This fork joins a humanoid's waist-turning drive to the drum above it, which rolls 30° each way. Datum is the turning drive's output face: 14 mm pilot, ten M4 threads and two 4 mm dowel holes on a 52 mm circle. The roll axis runs fore and aft, 53 mm higher. At its rear, 112 mm back, is the roll drive's output, with the same pattern; the drive is 78 mm in diameter. At its front, a bearing ring with M3 threads on a 34 mm circle ends 60 mm ahead, round a 22 mm trunnion cap. The drum is lowered in complete, and at full roll comes within 8.3 mm of the datum near the axis. Its barrel, 100 mm in diameter, lies crosswise 18 mm above the roll axis, with its rim 34 mm to the left. Two 78 mm motor caps, 11 mm high, stand 88 mm to each side and 20 mm back; the fork turns 90° each way past them. A small cable leaves the turning drive forwards. Loads are 450 N m of pitch, 157 N m of roll and 157 N m of turning. Twenty a year.

The two motor caps shape this piece. They come within 51.2 mm of the turning axis, so everything low stays inside a 50 mm radius. Further out, the fork runs on two angle rails whose underside is 12.5 mm up, 1.5 mm over the caps. The roll drive hangs between the rails.

The base plate is 9 mm thick round its screws. The rolling drum would touch that, so I relieve the middle to 6 mm over a 42 mm circle, which leaves 2.3 mm. Behind that circle the slope up to the rails sets the gap. If it started 16 mm behind the turning axis, it would be 15 mm high 27 mm back, and at full roll the barrel's rim would pass only 0.14 mm over it. Milling tolerance or half a degree more of roll would use that up, so the slope starts 20 mm back, which leaves 1.3 mm.

Both ends have slots open at the top, so the drum goes in complete. The rear plate is 7 mm thick and takes nine screws and both dowels; the tenth screw would fall in the slot. The front arm is 6 mm thick, with five screws round the closed half. An 8.1 mm hole lets the cable out in front.

Twenty a year suits milling from a 7075 block, from six sides.

The part in build123d (millimetres):

```python
"""Waist yoke. Origin: on the roll axis, 53 above the turning drive's output face; y to the back, z up."""

import math
from collections import namedtuple
from dataclasses import dataclass
from build123d import *

HIP_X, HIP_Y = 88, 20  # hip centres; the legs stand behind the waist axis
WAIST_YAW_Z = 113
WAIST_ROLL_Z = 166
SLIP = 0.04
PRESS = 0.02
LEAD = 0.3  # lead-in chamfer
CLEAR = {2: 2.4, 2.5: 2.9, 3: 3.4, 4: 4.5, 5: 5.5}
COUNTERBORE = {2: 4.3, 2.5: 5.1, 3: 6.2, 4: 7.6, 5: 9.2}
SUNK = 2.24  # ISO 10642 head, in diameters
BEARINGS = {"6701": (12, 18, 4), "6702": (15, 21, 4), "6704": (20, 27, 4), "6804": (20, 32, 7), "6806": (30, 42, 7)}
ADD, CUT, KEEP = Mode.ADD, Mode.SUBTRACT, Mode.INTERSECT
UP = (0, 0, 1)
OUT = (1, 0, 0)
BACK = (0, 1, 0)
FRONT = (0, -1, 0)


@dataclass(frozen=True)
class Drive:
    """One size of joint unit. Its origin is the output face."""
    name: str
    od: float
    gear: int  # strain wave frame size, 100 to 1
    proud: float  # output face ahead of the bearing's outer ring
    ring: float
    spline: float
    out_d: float
    hub: float  # pilot on the output face
    out_pcd: float
    out_m: float
    out_holes: int
    tie_pcd: float
    tie_m: float
    ties: int
    tie_seat: float
    stator: float
    gap_d: float
    rotor_bore: float
    stack: float
    wind: float
    bearing: str
    idler: str
    tube: float
    seat: float  # bore for the cover
    ledge: float  # bore between the two lugs that carry the board
    board_pcd: float
    motor: float  # N m all day
    rated: float
    peak: float
    speed: int  # degrees a second, at the reducer's highest input speed
    dowel: float = 0  # two of the output's holes take dowels of this size
    brake: float = 0  # its length
    like: "Drive | None" = None  # the size whose motor, shaft, end cap and board it has behind a stronger output bearing

    core = property(lambda s: s.like or s)
    pitch_d = property(lambda s: round(s.gear * 2.54, 1))
    journal = property(lambda s: BEARINGS[s.bearing][0])
    nose = property(lambda s: s.journal - 1)
    shoulder = property(lambda s: s.proud + s.ring + s.spline)
    seal = property(lambda s: s.proud + s.ring - 2)  # the wave generator's front, with the inner seal in it
    seal_w = property(lambda s: 2 if s.tube < 10 else 3)
    stack_from = property(lambda s: s.shoulder + 3 + s.wind)
    web = property(lambda s: s.stack_from + s.stack + s.wind + 1)
    split = property(lambda s: s.web + 1.5)  # housing meets end cap
    encoder = property(lambda s: s.web + 1.1 + s.brake)  # the shoulder that the motor's encoder ring is screwed against
    board = property(lambda s: s.encoder + TRACKS + SENSOR_GAP + SENSOR_H)
    length = property(lambda s: s.web + 14 + s.brake)
    port = property(lambda s: {"6701": 9, "6704": 16, "6804": 16, "6806": 24}[s.idler])  # the cover's cable way
    journal_h = property(lambda s: BEARINGS[s.idler][2] + 1)  # the cover's
    eye = property(lambda s: s.tube - 2)  # the tube's cable way
    tube_seat = property(lambda s: s.tube + 0.2)
    floor = property(lambda s: s.board - UNDER_BOARD)
    lead_r = property(lambda s: LEAD_WAYS[s.name][0])


K = Drive("K", 78, 25, 1, 10, 7, 62, 14, 52, 4, 12, 72, 3, 8, 5, 66, 48, 38, 12, 3.5, "6702", "6704", 10, 66, 52, 58, 0.8, 56, 157, 330, 4)
L = Drive("L", 100, 32, 6, 14, 9, 74, 30, 56, 5, 12, 92, 4, 8, 15, 84, 62, 51, 20, 4.5, "6702", "6806", 10, 66, 52, 58, 2, 137, 450, 240, 8, 11)
TRACKS = 5.1
SENSOR_H, SENSOR_GAP = 0.9, 0.7  # the gap strays by 0.3 at most
UNDER_BOARD = 5.3
LEAD_WAYS = {"S": (15.5, 3.2), "M": (21, 4.2), "K": (25.5, 5.2), "L": (29.5, 5.2)}  # motor leads pass the end cap: radius, hole
Bolts = namedtuple("Bolts", "spots m grip length head")  # spots lie on the joint face, z toward the heads


def at(point, way, x=None):
    """A frame at a point whose z axis points that way."""
    return Location(Plane(point, x_dir=x or (BACK if abs(way[0]) > 0.9 else OUT), z_dir=way))


def circle_of(frame, pcd, count, start=0):
    return [frame * Rot(0, 0, start + 360 * k / count) * Pos(pcd / 2, 0, 0) for k in range(count)]


def sketched(arcs):
    """A closed sketch from its corners' arcs (start, middle, end), joined by lines."""
    with BuildSketch() as sketch:
        with BuildLine():
            for (a, m, b), (c, _, _) in zip(arcs, arcs[1:] + arcs[:1]):
                if (a - b).length > 1e-6:
                    ThreePointArc(a, m, b)
                if (b - c).length > 1e-6:
                    Line(b, c)
        make_face()
    return sketch.sketch


def outline(*corners):
    """A sketch through corners (u, v) or (u, v, fillet radius)."""
    points, arcs = [Vector(*c[:2]) for c in corners], []
    for k, corner in enumerate(corners):
        p, r = points[k], corner[2] if len(corner) > 2 else 0
        a, b = (points[k - 1] - p).normalized(), (points[(k + 1) % len(points)] - p).normalized()
        half = math.acos(max(-1, min(1, a.dot(b)))) / 2
        run = r / math.tan(half)
        arcs.append((p + a * run, p + (a + b).normalized() * (r / math.sin(half) - r) if r else p, p + b * run))
    return sketched(arcs)


def both(*half):
    """An outline that is symmetric about v, from its right half."""
    return outline(*half, *[(-c[0], *c[1:]) for c in half[::-1] if c[0]])


def belt(*wheels):
    """A sketch that runs anticlockwise round circles (u, v, radius); a negative radius is a hollow, 0 a corner."""
    normals, arcs = [], []
    for (u, v, r), (u2, v2, r2) in zip(wheels, wheels[1:] + wheels[:1]):
        normals.append(math.atan2(v2 - v, u2 - u) - math.acos((r - r2) / math.hypot(u2 - u, v2 - v)))
    for k, (u, v, r) in enumerate(wheels):
        a = normals[k - 1]
        sweep = (normals[k] - a) % math.tau if r >= 0 else -((a - normals[k]) % math.tau)
        arcs.append(tuple(Vector(u + r * math.cos(a + sweep * f), v + r * math.sin(a + sweep * f)) for f in (0, 0.5, 1)))
    return sketched(arcs)


def box(u0, u1, v0, v1, r=0):
    return outline((u0, v0, r), (u1, v0, r), (u1, v1, r), (u0, v1, r))


def disc(d, u=0, v=0):
    with BuildSketch() as sketch:
        with Locations((u, v)):
            Circle(d / 2)
    return sketch.sketch


def slab(axis, sketch, a, b, mode=ADD, edge=(0, 0)):
    """Extrudes a sketch from a to b along x (u, v = y, z), y (x, z) or z (x, y); edge chamfers the rims at a and b."""
    plane = {"x": Plane.YZ.offset(a), "y": Plane.XZ.offset(-a), "z": Plane.XY.offset(a)}[axis]
    way = Vector({"x": OUT, "y": BACK, "z": UP}[axis]) * (1 if b > a else -1)
    with BuildPart() as prism:
        extrude(plane * sketch, abs(b - a), dir=way)
        for end, size in zip((0, -1), edge):
            if size:
                chamfer(prism.faces().filter_by(Axis((0, 0, 0), way)).sort_by(Axis((0, 0, 0), way))[end].edges(), size)
    add(prism.part, mode=mode)


def turn(profile, frames=(Location(),), mode=ADD):
    """Revolves a profile of (radius, z) or (radius, z, fillet) about the z axis of each frame."""
    with BuildPart() as round_body:
        revolve(Plane.XZ * outline(*profile), Axis.Z)
    add([frame * round_body.part for frame in frames], mode=mode)


def bore(frames, d, a, b, mode=CUT):
    turn([(0, a), (d / 2, a), (d / 2, b), (0, b)], frames, mode)


def pilot(frames, d, a, b):
    """A bore from z = a to b with a lead-in at a."""
    turn([(0, a), (d / 2 + LEAD, a), (d / 2, a + math.copysign(LEAD, b - a)), (d / 2, b), (0, b)], frames, CUT)


def clearance(bolts, top=None):
    """Clearance holes; a countersink or counterbore runs from the head's seat up to top."""
    r, grip = CLEAR[bolts.m] / 2, bolts.grip
    wide = SUNK * bolts.m / 2 if bolts.head == "sunk" else COUNTERBORE[bolts.m] / 2
    seat = [(r, grip - wide + r), (wide, grip)] if bolts.head == "sunk" else [(r, grip), (wide, grip)] if top else [(r, grip)]
    turn([(0, 0), (r, 0), *seat, *([(wide, top)] if top else []), (0, top or grip)], bolts.spots, CUT)


def out_dowels(drive, frame):
    return circle_of(frame, drive.out_pcd, 2) if drive.dowel else []


def out_spots(drive, frame):
    """The output ring's tapped holes."""
    return [spot for k, spot in enumerate(circle_of(frame, drive.out_pcd, drive.out_holes)) if not drive.dowel or k % (drive.out_holes // 2)]


def out_bolts(drive, frame, thick, count=6):
    """Screws through a link of that thickness into the output ring."""
    if drive.dowel:
        return Bolts(out_spots(drive, frame), drive.out_m, thick, 16 if drive is L or thick > 7 else 12, "sunk")
    return Bolts(circle_of(frame, drive.out_pcd, count), 3, 3, 8, "cap")


def output_face(drive, frame, thick, count=6):
    """Pilot bore, screw holes and dowel holes of a link that sits on an output."""
    pilot([frame], drive.hub + SLIP, 0, thick)
    clearance(out_bolts(drive, frame, thick, count), thick + 1)
    if drive.dowel:
        pilot(out_dowels(drive, frame), drive.dowel - PRESS, thick, 0)


PAD_FROM = 51
PAD_T = 6
ROLL = at((0, PAD_FROM + PAD_T + K.length, 0), BACK)  # the roll unit lies behind the drum
YOKE_BACK, YOKE_T = PAD_FROM + PAD_T + K.length, 7
ARM_Y = -60
ARM_T = 6
RING_PCD = 34
WAIST_BASE = 9
RELIEF_D, RELIEF_T, SPOT_FACE = 42, 6, 10.5  # the base plate is thinner in the middle, where the drum passes
WAIST_FLANGE = at((0, 0, WAIST_YAW_Z - WAIST_ROLL_Z), UP)
YAW_LEAD_Z, YAW_WAY = -35, 8.1
HIP_CAP_R = math.hypot(HIP_X, HIP_Y) - K.od / 2  # from the waist axis to the hips' end caps


def ring_bolts(up):
    """Five screws round the closed side of the yoke's U."""
    return Bolts([at((0, ARM_Y, 0), FRONT) * Rot(0, 0, up * 45 * k) * Pos(RING_PCD / 2, 0, 0) for k in range(5)], 3, 3, 8, "cap")


def roll_bolts(up):
    """The roll output's screws, but for the one in the yoke's U."""
    bolts = out_bolts(K, ROLL, YOKE_T)
    return bolts._replace(spots=[spot for spot in bolts.spots if up * spot.position.Z > 1 - K.out_pcd / 2])


def yoke_ends(up):
    """An open U in each arm, for the roll output's pilot and for the trunnion; up: the side of the yoke's bridge."""
    r = (K.hub + SLIP) / 2
    slab("y", belt((0, 0, r), (0, -up * 60, r)), YOKE_BACK - 1, YOKE_BACK + YOKE_T + 1, CUT)
    clearance(roll_bolts(up))
    pilot(out_dowels(K, ROLL), K.dowel - PRESS, YOKE_T, 0)
    slab("y", belt((0, 0, 12), (0, -up * 40, 12)), ARM_Y - ARM_T - 1, ARM_Y + 1, CUT)
    clearance(ring_bolts(up), ARM_T + 3)


def yoke_flange(frame, thick):
    """Where a yoke sits on its yaw output."""
    bore([frame], RELIEF_D, RELIEF_T, 2 * thick)
    bore(out_spots(K, frame), SPOT_FACE, thick, 2 * thick)
    output_face(K, frame, thick)


low, front, back = WAIST_YAW_Z - WAIST_ROLL_Z, ARM_Y - ARM_T, YOKE_BACK + YOKE_T
half, rail, ledge, rail_top = 49, low + 12.5, low + 22, low + 45  # two angle rails pass over the hips' end caps, each side of the roll unit
with BuildPart() as yoke:
    slab("x", outline((front, 12), (ARM_Y - 1, 12), (ARM_Y, 9), (ARM_Y, low + 30, 6), (-33, low + WAIST_BASE, 6), (20, low + WAIST_BASE, 20), (38, ledge - 1, 10), (50, rail_top, 6), (back, rail_top), (back, low),  # the slope from 20 to 38 clears the rolling barrel's rim
                      (-46, low), (front, low + 21, 12)), -half - 1, half + 1)
    slab("z", both((21, front - 1), (21, -38, 12), (33, -16, 20), (33, 0, 20), (half, 28, 20), (half, back)), low, 20, KEEP)
    slab("z", box(-60, 60, front - 1, back + 1) - disc(2 * math.floor(HIP_CAP_R - 1)), low, rail, CUT)
    slab("z", box(-K.od / 2 - 2, K.od / 2 + 2, 0, YOKE_BACK, 6.2), ledge, 0, CUT)
    slab("z", box(-29.5, 29.5, PAD_FROM - 0.5, YOKE_BACK, 3.2), low, 0, CUT)  # a solid wedge joins the rails ahead of this
    slab("y", belt((0, 0, 33), (-half, rail_top, 0), (half, rail_top, 0)), YOKE_BACK, back)
    for side in (1, -1):
        slab("y", outline((0, 11), (side * 21, 11, 4.4), (side * 21, 0), (side * 30, 0), (side * 30, 20), (0, 20)), front - 1, ARM_Y + 1, CUT)
    yoke_ends(-1)
    bore([at((0, 0, YAW_LEAD_Z), FRONT)], YAW_WAY, 30, -front)  # cable way
    yoke_flange(WAIST_FLANGE, WAIST_BASE)

result = yoke.part
```
